Design the running surface of a mecanum wheel's roller. Eight rollers sit round each wheel, their axes 80 mm from the wheel's axis and slanted 45° to it. Together they must roll as one circle of 101.5 mm radius, with no gap as one roller takes over from the next.

Lengths count from the roller's middle, the same both ways:
- Aluminium core: 30 mm across up to 15 mm, tapering to 20 mm at 42 mm; a groove 18 mm across from 44 to 47 mm; end face at 51 mm with a 0.8 mm chamfer.
- On each end face lies a thrust washer, 18 mm across and 1.5 mm thick, which must turn freely.
- One roller may carry the full 711 N of its wheel, and spins at about 600 rpm in sideways travel.
- It needs grip on dry concrete and must never creep on the core.
- 3,200 a year.

Grip, wear and a lasting hold on the core point to TPU, a hard grade of about 90 Shore A, injection moulded round the primed core. 3,200 a year carry the mould.

The circle sets the outside. At its middle the barrel is 2 × (101.5 − 80) = 43 mm across. Eight rollers need 45° of contact each; a length of 105 mm gives about 46°, so neighbours overlap slightly. The ends come to 27.8 mm. A plain arc through these three points stays within 0.1 mm of the true curve.

The inside follows the core, so the wall is about 6 to 7 mm over most of the length and still 4.6 mm near the end, where the next roller takes over. The material that fills the core's groove keys each end against peeling.

The tread runs 1.5 mm past the core at each end. There its bore is 18.4 mm, which leaves the 18 mm washer 0.2 mm all round.

CAD program (CadQuery, mm):

```python
"""Tread."""

import cadquery as cq

WHEEL_R = 101.5
ROLLER_CIRCLE = 80
TREAD_L, TREAD_END_D = 105, 27.8
TREAD_D = 2 * (WHEEL_R - ROLLER_CIRCLE)
CORE_L = 102
CORE_D = 30
CORE_END_D = 20
CORE_CROWN = 15
CORE_FOOT = 42
CORE_EDGE = 0.8
CORE_GROOVE_D, CORE_GROOVE = 18, (44, 47)  # keys the tread's end
TREAD_LIP_D = CORE_END_D - 2 * CORE_EDGE
CORE_SKIN = [(CORE_D, CORE_CROWN), (CORE_END_D, CORE_FOOT), (CORE_END_D, CORE_GROOVE[0]), (CORE_GROOVE_D, CORE_GROOVE[0]), (CORE_GROOVE_D, CORE_GROOVE[1]), (CORE_END_D, CORE_GROOVE[1]),
             (CORE_END_D, CORE_L / 2 - CORE_EDGE), (TREAD_LIP_D, CORE_L / 2)]

half = [(TREAD_END_D, TREAD_L / 2), (TREAD_LIP_D, TREAD_L / 2), *CORE_SKIN[::-1]]

result = (
    cq.Workplane("XZ")
    .polyline([(d / 2, z) for d, z in half] + [(d / 2, -z) for d, z in half[::-1]])
    .threePointArc((TREAD_D / 2, 0), (TREAD_END_D / 2, TREAD_L / 2))
    .close()
    .revolve(360, (0, 0), (0, 1))
)
```
